Food travels in a washable tub that drops into a delivery robot through its top deck. Heights are from the deck's top face, positions from the opening's centre.

- Opening: 459 × 424 mm, corner radius 35, at its lower edge 20 mm down; its sides widen upward by 3°.
- The tub rests on foam 302 mm down.
- A bought hollow seal with a 10 mm bulb goes between the tub's rim and the opening, squeezed by 2.5 mm. The rim lies 12 mm down.
- Foam panels 15 mm thick, 300 × 215 mm, are glued outside all four walls, their upper edges 59 mm down, and must pass the opening with the tub.
- Two bought finger cups for 25 mm holes in a 2.5 mm wall; the latch takes the rear wall's middle, ±42 mm.
- Contents: 15 kg, at least 35 litres, and a box of 350 × 300 × 250 mm.
- Volume: 40 a year.

A smooth tub without joints is easy to wash, and vacuum forming makes one over a cheap plug. I use ABS with 2.5 mm walls, which is also what the finger cups clip into. The walls lean 3° so that it leaves the plug.

The rim is a flat flange. Its edge stops 7.1 mm short of the opening's lower edge; at the seal's height that has become 7.5 mm, the squeezed bulb. The flange is about 12 mm wide, which sets the walls far enough in: with their foam on, they pass the opening with 4 mm to spare on each side.

Inside, the floor measures 390 × 355 mm and the depth is 287 mm, about 43 litres. The floor's edge has a 20 mm radius for cleaning, and the box still stands flat within it.

The cups' holes lie in the rear wall 130 mm either side of the middle, clear of the latch, and 28 mm below the rim.

CAD program (build123d, mm):

```python
"""Liner, the tub for the food. z = 0 is its underside, 302 below the deck's top face; the rear is at -x.

It lifts out through the deck with its foam and seal, by two finger cups: for cleaning, and to reach boards, hinge and body bolts.
"""

import math
from functools import cache
from build123d import *

SIDES = (-1, 1)
TRAY_Z = 222
TRAY_H = 84
GASKET_GAP = 2
TUB_Z = TRAY_Z + TRAY_H + GASKET_GAP
TUB_H = 418
SHELL = 3
DRAFT = 3
FLOOR_T = 2
FLOOR_Z = TUB_Z + SHELL
PILLAR_H = 100
SHELF_T = 2
FOAM_T = 15
SHELF_Z = FLOOR_Z + FLOOR_T + PILLAR_H
RIM_GAP = 3  # between the deck and the upper edge of the robot's body, which TUB_Z and TUB_H measure
DECK_Z = TUB_Z + TUB_H + RIM_GAP + SHELL
DECK_LIP = 20
MOUTH_R = 6
BAY_L = 459
BAY_W = 424
BAY_R = 35
LINER_T, LINER_FLANGE, LINER_R, LINER_CORNER, LINER_SUNK = 2.5, 12, 20, 25, 12
LINER_H = DECK_Z - LINER_SUNK - (SHELF_Z + SHELF_T + FOAM_T)
LINER_SEAL_D = 10
LINER_SEAL_BITE = 2.5
LINER_GAP = LINER_SEAL_D - LINER_SEAL_BITE - (DECK_LIP - LINER_SUNK - LINER_T / 2) * math.tan(math.radians(DRAFT))  # from the mouth's lower edge, whose draft widens it at the seal
FINGER_D = 25
FINGER_Y = 130
FINGER_Z = LINER_H - 28


def sin(degrees):
    return math.sin(math.radians(degrees))


def cos(degrees):
    return math.cos(math.radians(degrees))


def tan(degrees):
    return math.tan(math.radians(degrees))


def panel(length, width, radius=0, at=((0, 0),), plane=Plane.XY):
    """Rectangles about the given middles."""
    with BuildSketch(plane) as sketch:
        with Locations(*at):
            RectangleRounded(length, width, radius) if radius else Rectangle(length, width)
    return sketch.sketch


def discs(d, at=((0, 0),), plane=Plane.XY):
    with BuildSketch(plane) as sketch:
        with Locations(*at):
            Circle(d / 2)
    return sketch.sketch


def cut_through(sketch, reach=700):
    extrude(sketch, reach, both=True, mode=Mode.SUBTRACT)


def holes(d, at, plane=Plane.XY, depth=None):
    """Holes into the part being built, from the plane against its normal; right through if no depth is given."""
    if depth:
        extrude(discs(d, at, plane), depth, dir=-plane.z_dir, mode=Mode.SUBTRACT)
    else:
        cut_through(discs(d, at, plane))


def level(z):
    return Plane.XY.offset(z)


def drafted(sketch, height, angle):
    """The level sketch drawn upward, its walls leaning out by the angle."""
    with BuildPart() as block:
        extrude(sketch, height, dir=(0, 0, 1))
        draft(block.faces().filter_by(lambda f: abs(f.normal_at().Z) < 0.5), level(sketch.vertices()[0].Z), -angle)
    return block.part


def bay(grow, z):
    """The cargo opening, grown all round."""
    return panel(BAY_L + 2 * grow, BAY_W + 2 * grow, BAY_R + grow, plane=level(z))


def liner_grow(z):
    """How far the liner's inside lies beyond the deck's opening, z above its own underside."""
    return (z - LINER_H) * tan(DRAFT) - LINER_FLANGE - LINER_GAP


@cache
def liner_form(out):
    """The room in the liner, or grown by its wall the liner's outside, with a slab over the flange."""
    floor, brim = LINER_T - out, LINER_H - out
    grow = liner_grow(floor) + out
    with BuildPart() as form:
        add(drafted(panel(BAY_L + 2 * grow, BAY_W + 2 * grow, BAY_R + LINER_CORNER + grow, plane=level(floor)), brim - floor, DRAFT))
        fillet(form.edges().group_by(Axis.Z)[0], LINER_R + out)
        extrude(bay(LINER_FLANGE, brim), 10)
        fillet(min(form.faces().filter_by(Plane.XY).filter_by(lambda f: f.inner_wires()), key=lambda f: f.area).inner_wires()[0].edges(), MOUTH_R - out)
    return form.part


FINGER_SEATS = [Plane((-BAY_L / 2 - liner_grow(FINGER_Z), side * FINGER_Y, FINGER_Z), z_dir=(cos(DRAFT), 0, sin(DRAFT))) for side in SIDES]

with BuildPart() as liner:
    add(liner_form(LINER_T))
    add(liner_form(0), mode=Mode.SUBTRACT)
    extrude(bay(-LINER_GAP, 0), LINER_H, mode=Mode.INTERSECT)
    for seat in FINGER_SEATS:
        holes(FINGER_D, [(0, 0)], seat.offset(1), LINER_T + 2)

result = liner.part
```
